This is the decorative metal charm of a souvenir keychain. It spells "Macau" in five joined letters and shows a temple gate and a lion dance head, legible without colour. It hangs from a closed round ring of 1.2 mm wire, 8 mm outside and 5.6 mm inside, which also holds a chain link of 1.2 mm wire and must swing freely. The ring arrives open by 3.5 mm and is closed through the charm at assembly. Users drag their keys out by the charm, so it must take 78 N for 10 seconds between that ring and the hand, and 15 N pressed square to its face on the tip farthest from the ring, without staying bent. It may measure 65 x 30 x 4.5 mm and weigh 16 g. It lives among keys, sweat and rain, and needs a bright finish. We need 20,000 a year.

Many relief levels and narrow openings at 20,000 a year point to zinc die casting, nickel plated over copper. The die parts at the back, and every wall is drafted.

The large M carries the gate. The other letters hang on a neck about 4.4 mm wide, 32 mm from the far tip. At 15 N, a 3 mm body with 0.3 mm fields sees 480 Nmm over about 5 mm³, nearly 100 MPa, against some 220 MPa yield. Notches between letters get 0.5 mm radii; under the 78 N pull their roots come close to yield by estimate, so samples must be pulled.

Hollows 1.6 mm deep behind the gate and lion save about 3.4 g and leave floors of at least 1.1 mm.

The eyelet is 2.6 mm at the face and 3.0 mm at the back, so the 1.2 mm wire swings freely. About 1.6 mm of metal remains at its thinnest side, which the ring's bore encloses together with the link. Raised rims take the rubbing on the letters and the lion. The gate stands up to 0.9 mm above them, so keys rub its highest points directly and the plating will wear there first.

The part in build123d (millimetres):

```python
"""Charm."""

from build123d import *

body_t = 3  # for the neck between the M and the A, which carries the rest of the word
field_depth = 0.3
edge_draft, core_draft, relief_draft, ornament_draft = 3, 4, 20, 6
rim_w, line_w, field_corner_r = 0.5, 0.25, 0.15  # the edge's draft leaves a rim 0.4 wide on top
hole_rim_w = 0.5
eyelet_at, eyelet_d = (-8.6, 20.2), 2.6
bar_at, bar_angle, bar_l, bar_pitch, bar_count = (36.1, 3.85), -17.5, 50, 1.68, 6  # raised bars across the C and the U
blend_r, notches = 0.5, [(11.7, 14), (20.2, 12.4), (18.2, 4.2), (24.6, 13.5), (33.8, 0)]
letter_m = [(-11.75, 5, 0), (-11.4, 19, 0.8), (-12, 20.9, 2), (-11.8, 22.5, 2), (-10.2, 23.3, 1), (-8.6, 23.7, 4),
            (-6.5, 22.8, 3), (-5.4, 21.9, 1.8), (-4.7, 19, 5), (-2.3, 15.5, 0), (2.6, 15.5, 0), (4.9, 18.9, 5),
            (6.3, 23.7, 1.6), (8.4, 24.1, 3), (11.2, 23, 3.5), (12.2, 20.4, 2.5), (11.2, 18.2, 2), (11.1, 5, 0)]
letter_a = [(0.2, 13.5, 0.6), (1.3, 12.2, 5), (2.5, 8.7, 7), (0.9, 1.3, 2.2), (0, -0.1, 0.3), (-3.2, 0.9, 0.3),
            (-1.1, 2.9, 5), (-0.2, 5.2, 1), (-2, 5.5, 1.2), (-5.4, 5.5, 1.6), (-5.2, 1.4, 0.3), (-8.2, 2.2, 0.6),
            (-8, 6.1, 10), (-5.4, 9.7, 2.5), (-2.7, 12.6, 9)]
counter_a = [(-4.1, 7.8, 0.3), (-2.7, 9.7, 9), (-0.6, 11.2, 0.8), (0.2, 9.9, 1.2), (0.1, 7.2, 0.3)]
letter_a_at = [(17.5, 4.1), (32.7, -0.7)]
letter_c = [(25.5, 10.9, 0.8), (22.4, 11.3, 2.8), (20.7, 8.3, 4), (21, 5.1, 2.2), (24.6, 4.5, 2.2), (26.1, 6.6, 0),
            (27.5, 5.6, 0), (25.1, 2.4, 3.5), (22.1, 2.3, 3.5), (18.6, 3.3, 4), (18, 6.9, 6), (18.6, 10.3, 6),
            (21.5, 12.9, 4.5), (24.5, 13.2, 5), (27.2, 11.9, 2.2), (28, 8.8, 1.2), (25.4, 9.4, 0.3)]
letter_u = [(36.1, 9.4, 0.3), (39, 8.5, 0.3), (36.7, 4.9, 9), (36.5, 2, 2.2), (36.9, 0.4, 1.6), (39.6, 0.3, 2),
            (41.4, 4.1, 9), (41.5, 7.7, 0.3), (44.2, 6.9, 0.6), (44, 4.4, 5), (43, 1, 10), (40.5, -2.6, 3.5),
            (37.2, -1.9, 1.2), (34.9, -1.1, 4), (33.2, 2.1, 4.5), (34.5, 6.6, 9)]
lion_place = Location((34.6, 16.5), -19.5)
horn = [(-1.4, 6.3, 4), (-0.2, 7.7, 1.6), (1.5, 8.2, 0.8)]
head_half = [(2.3, 3.4, 0.7), (5.8, 5.5, 2), (7.6, 5.2, 1.6), (8.1, 3.5, 2.8), (7.7, 1.2, 3), (8.3, -0.4, 1.6), (7.3, -2.9, 1.2),
             (8.3, -4.5, 1.8), (7.7, -6.8, 3), (5.6, -8.3, 2.5), (3.9, -7.9, 0), (4, -9.8, 0)]
horn_field = [(-1.5, 4.9, 0.15), (-0.5, 6.9, 2.8), (0.9, 7.6, 0.3), (1.5, 4.9, 0.15), (0.1, 5.5, 2.2)]
brow = [(7.3, 2, 0.3), (7.5, 4.5, 1.2), (6.1, 4.9, 1), (4.4, 4.2, 5), (2.7, 2.3, 2.8), (1.6, 0.4, 0.4), (2, -0.6, 0.6), (5.5, 2.4, 2.8)]
eyelid = [(5.8, 1.6, 0.15), (7.1, 1.5, 1.4), (7.6, -0.2, 2.8), (7.2, -1.9, 2.5), (5, -3.5, 3), (2.7, -2.5, 0.2),
          (3, -1.4, 0.2), (4.4, -2.2, 1.8), (5.8, -1.5, 1.6), (6.6, 0, 2)]
eye = [(5.1, 1.4, 0.15), (6.1, 0.3, 1.2), (5.6, -1.3, 1.3), (3.9, -1.6, 1.2), (2.9, -0.3, 0.15)]
cheek = [(6.9, -2.9, 0.2), (6.8, -4.7, 0.8), (6.4, -6.1, 0.8), (3.9, -4, 4.5), (1.9, -3.6, 0.25), (2.1, -2.9, 0.25), (5, -3.9, 2.2)]
beard_half = [(2.9, -4.1, 4), (6.3, -6.7, 1.2), (7.3, -4.9, 0.15), (7.7, -5.1, 0.15), (7.2, -6.7, 2), (4.9, -7.8, 2.5), (1.5, -6.2, 0)]
mouth_half = [(0.15, -3, 0.15), (0.8, -2.1, 0.3), (1.8, -2.7, 0.4), (1, -3.8, 1)]
frown_half = [(0.3, 0.4, 0.4), (2, 3.5, 0.2), (2.6, 3.1, 0.2), (1.2, 0.7, 3), (0.7, -0.8, 0.15), (0.2, -0.4, 0.2)]
jewel_half = [(1.2, 4.8, 1.2), (1.5, 3, 1.3), (0.3, 1.3, 0.4)]
lion_dots = [(0, 3.3, 1.3), (4.4, 0, 1), (1.75, -1.4, 1.1)]  # x, y, d of the gem, pupils and nostrils
terrace_x = 12
gate_half = [(5.9, 0.6, 0.2), (5.9, -0.1, 0.2), (terrace_x, -0.1, 0.3), (terrace_x, 7, 0.3), (10.9, 7, 0.3), (10.9, 5.8, 0.15),
             (8, 5.8, 0.15), (8, 7, 0.3), (7.2, 7, 0.15), (7.2, 12.3, 0.15), (9.2, 12.9, 0.15), (7.2, 13.5, 1),
             (4.1, 13.5, 0.15), (4.1, 13.9, 0.15), (5.3, 14, 0.4), (5.3, 15, 0.4), (4.6, 15.1, 0.15), (4.4, 16.2, 0.3),
             (0.9, 16.2, 0.2), (0.9, 17.2, 0.6), (0.4, 17.5, 0.3), (0.4, 18.2, 0.3), (0.7, 18.6, 0.4), (0.4, 19.3, 0.4)]
ridge_half = [(5.8, 15.5, 1.6), (6.7, 17.3, 1), (5.9, 18.3, 0.2), (5.5, 17.9, 0.2), (6.1, 17.2, 0.5), (5.4, 16.05, 1.1)]
roof_hook = [(6.6, 13.1, 0), (7.2, 13.1, 0), (7.1, 14.3, 0.2), (8, 13.8, 0.15), (8.1, 14.2, 0.15), (6.7, 15.3, 0.25)]
ridge_h, roof_hook_h = 0.5, 0.25
door_w, door_y, door_depth, door_frame_h = 5.2, (3.8, 10.05), 0.45, 0.7
gate_blocks = [  # x from, x to, y from, y to, height over the rims
    (0, 7.1, 3.9, 12.2, 0.2),  # wall
    (0, 4.1, 3.95, 11, 0.5),  # door pier
    (0, 3.35, 4, 10.7, door_frame_h),  # door frame
    (0, 4, 11.05, 13.9, 0.55),  # name tablet
    (0, 5.1, 14, 15, 0.45),  # main eave
    (0, 4.45, 14.7, 15.7, 0.25),  # main roof
    (4.1, 7.05, 11.15, 12.15, 0.45),  # frieze
    (3.7, 7.2, 10.35, 11.1, 0.45),  # cornice
    (5.95, 6.7, 4.05, 10.7, 0.4),  # pilaster
    (4.35, 5.9, 5.8, 10.25, 0.45),  # tall panel
    (4.25, 5.9, 4.5, 5.6, 0.45),  # plinth
    (4.2, 7.7, 12.5, 13.3, 0.25),  # side roof
    (5.5, 6.1, 13, 14.4, 0.15),  # roof figure
    (6.25, 7.15, 0.9, 6.5, 0.6),  # stair cheek
    (6.2, 7.55, 0.2, 1.4, 0.7),  # pedestal
    (7.2, 7.95, 3.05, 6.9, 0.5),  # inner post
    (11, 11.75, 3.05, 6.9, 0.5),  # outer post
    (7.6, 11.3, 3.15, 5.7, 0.25),  # balustrade
    (8.2, 10.75, 3.8, 5.3, 0.55),  # its panel
]
step_w, step_y, step_pitch, step_count, step_h, step_drop = 13, 0.85, 0.8, 4, 0.54, 0.1
brick_y, course_pitch, brick_h, joint_w = 0.15, 0.95, 0.3, 0.1
brick_joints = [(7.55, 10.2, 11.8), (7.55, 8.7, 11.8), (7.55, 10.2, 11.8)]
tile_d, tile_pitch = 0.7, 0.85
tile_rows = [(0, 14.5, 11, 0.75), (0, 15.2, 10, 0.5), (6.2, 12.85, 5, 0.5)]  # x, y, count, height
knobs = [(0, 16.7, 1.25, 0.6), (0, 17.7, 0.45, 0.3), (0, 18.7, 0.8, 0.45),  # x, y, d, height: the finial,
         (6.7, 4.5, 1.3, 0.85), (6.7, 1.8, 1.5, 0.9), (6.85, 0.8, 0.8, 0.9)]  # and the stone guardians
hollow_depth, hollow_draft, hollow_r = 1.6, 6, 0.6
gate_hollow = [(-10, 14.6, 1.5), (6.5, 14.6, 3), (9, 8, 6), (10.2, 5, 6), (10.2, 2, 1.5), (-10, 2, 1.5)]
lion_hollow_half = [(2.2, 1.9, 2), (6.6, 4.2, 1.2), (6.6, -1, 4), (5.6, -5.2, 2)]
ejector_d, ejector_depth = 1.5, 0.1  # the pins stand a little proud, and leave their marks
ejectors = [(-7.2, 17.2), (8.6, 21), (-10.4, 1), (10.4, 1), (17.2, 16.2), (21.5, 3.8), (32.2, 0.9), (39, -0.9), (42.8, 5.8), (37, 22.3)]


def flipped(corners):
    return [(-x, y, r) for x, y, r in reversed(corners)]


def whole(half):
    return half + flipped(half)


def both_sides(x, y):
    return [(side, y) for side in sorted({-x, x})]


def inset(corners, by):
    """The corners of a clockwise outline, moved inward."""
    points, moved = [Vector(c[:2]) for c in corners], []
    for i, (point, (_, _, r)) in enumerate(zip(points, corners)):
        u, v = (point - points[i - 1]).normalized(), (points[(i + 1) % len(points)] - point).normalized()
        point += (u + v).cross(Vector(0, 0, by / (1 + u.dot(v))))
        moved.append((point.X, point.Y, max(r + by if u.cross(v).Z > 0 else r - by, field_corner_r)))
    return moved


def outline(corners):
    """The face inside a polygon with rounded corners."""
    with BuildSketch() as sketch:
        with BuildLine():
            FilletPolyline([c[:2] for c in corners], radius=[c[2] for c in corners], close=True)
        make_face()
    return sketch.sketch


def disc(d):
    return Face(Wire.make_circle(d / 2))


def drafted(shape, height, angle, true_at=0):
    with BuildPart() as prism:
        extrude(shape, height, dir=(0, 0, 1))
        draft(prism.faces().filter_by(Plane.XY, reverse=True), Plane.XY.offset(true_at), angle)
    return prism.part


def plate(shape):
    return drafted(shape, body_t, edge_draft, body_t / 2)


def raised(shape, height=0, angle=relief_draft):
    """Relief that stands on the floor of the fields, from its outline at the rims and its height over them."""
    return Pos(Z=body_t - field_depth) * drafted(shape, field_depth + height, angle, field_depth)


def sunk(shape, depth=field_depth):
    """The room of a recess, from its outline at the rims."""
    return drafted(shape, depth, relief_draft).mirror(Plane.XY.offset(body_t / 2))


def blend(shapes, notch):
    """The web in the notch between two outlines, with a round root that is tangent to both."""
    first, second = (shape.wire() for shape in ShapeList(shapes).sort_by_distance(notch)[:2])
    centre = Vector(first.offset_2d(blend_r).intersect(second.offset_2d(blend_r)).sort_by_distance(notch)[0])
    a, b = (wire.closest_points(centre)[0] - centre for wire in (first, second))
    root = (a + b).normalized() * blend_r
    with BuildSketch() as web:
        with BuildLine():
            ThreePointArc(a, root, b)
            Polyline(b, 2 * b, 5 * root, 2 * a, a)
        make_face()
    return Pos(centre) * web.sketch


def block(x0, x1, y0, y1):
    """A rectangle of the gate's right half; one that starts at 0 spans the middle."""
    return outline([(x0 or -x1, y0, 0), (x1, y0, 0), (x1, y1, 0), (x0 or -x1, y1, 0)])


def knob(d, height):
    with BuildPart() as dome:
        add(raised(disc(d), height, ornament_draft))
        fillet(dome.edges().sort_by(Axis.Z)[-1], d / 4)
    return dome.part


def lion_fields():
    with BuildPart() as fields:
        pairs = [corners for side in (brow, eyelid, eye, cheek) for corners in (side, flipped(side))]
        singles = [horn_field, *map(whole, (jewel_half, frown_half, mouth_half, beard_half))]
        add([sunk(outline(corners)) for corners in pairs + singles])
        for x, y, d in lion_dots:
            with Locations(both_sides(x, y)):
                add(raised(disc(d + 2 * line_w)), mode=Mode.SUBTRACT)
                add(sunk(disc(d)))
    return lion_place * fields.part


def temple_gate():
    steps = [(0, step_w / 2, step_y + i * step_pitch, step_y + (i + 1) * step_pitch - joint_w, step_h - i * step_drop)
             for i in range(step_count)]
    bricks = [(x0 + joint_w / 2, x1 - joint_w / 2, brick_y + i * course_pitch, brick_y + (i + 1) * course_pitch - joint_w, brick_h)
              for i, joints in enumerate(brick_joints) for x0, x1 in zip(joints, joints[1:])]
    with BuildPart() as gate:
        add([raised(block(*sides), height) for *sides, height in gate_blocks + steps + bricks])
        add(raised(outline(roof_hook), roof_hook_h, ornament_draft))
        mirror(about=Plane.YZ)
        add([plate(outline(whole(gate_half))), raised(outline(whole(ridge_half)), ridge_h, ornament_draft)])
        with Locations((0, 0, door_frame_h)):
            add(sunk(block(0, door_w / 2, *door_y), door_depth), mode=Mode.SUBTRACT)
        for x, y, count, height in tile_rows:
            with Locations(both_sides(x, y)), GridLocations(tile_pitch, 0, count, 1):
                add(knob(tile_d, height))
        for x, y, d, height in knobs:
            with Locations(both_sides(x, y)):
                add(knob(d, height))
    return gate.part


def letter_field(corners, barred=False):
    """The sunk field inside a letter's rim, with or without raised bars across it."""
    with BuildPart() as field:
        add(sunk(outline(inset(corners, rim_w))))
        if barred:
            with Locations(Location(bar_at, bar_angle)), GridLocations(0, bar_pitch, 1, bar_count):
                add(raised(Face.make_rect(bar_l, line_w)), mode=Mode.SUBTRACT)
    return field.part


def charm_front():
    """Each letter overlaps the ones before it, and shares its rim with them."""
    lion = lion_place * outline(horn + whole(head_half))
    shapes = [lion, *map(outline, (letter_m, letter_c, letter_u)), *(Pos(at) * outline(letter_a) for at in letter_a_at)]
    with BuildPart() as front:
        add([plate(shape) for shape in shapes])
        add([plate(blend(shapes, notch)) for notch in notches])
        add([lion_fields(), letter_field(letter_m)], mode=Mode.SUBTRACT)
        with Locations(eyelet_at):
            add(raised(disc(eyelet_d + 2 * hole_rim_w)))
        for at, next_letter in zip(letter_a_at, (letter_c, letter_u)):
            with Locations(at):
                add(plate(outline(letter_a)))
                add(letter_field(letter_a), mode=Mode.SUBTRACT)
                add(raised(outline(inset(counter_a, -hole_rim_w))))
            add(plate(outline(next_letter)))
            add(letter_field(next_letter, barred=True), mode=Mode.SUBTRACT)
        add(temple_gate())
    return front.part


def charm_cores():
    """What is cored from the back: the hollows, the eyelet, the counters of the two As, and the ejectors' marks."""
    openings = [Pos(eyelet_at) * disc(eyelet_d), *(Pos(at) * outline(counter_a) for at in letter_a_at)]
    with BuildPart() as cores:
        for hollow in (outline(gate_hollow), lion_place * outline(whole(lion_hollow_half))):
            add(drafted(hollow, hollow_depth, hollow_draft))
        fillet(cores.edges().group_by(Axis.Z)[-1], hollow_r)
        add([drafted(opening, body_t, core_draft, body_t) for opening in openings])
        with Locations(ejectors):
            add(drafted(disc(ejector_d), ejector_depth, core_draft))
    return cores.part


with BuildPart() as charm:
    add(charm_front())
    add(charm_cores(), mode=Mode.SUBTRACT)

result = charm.part
```
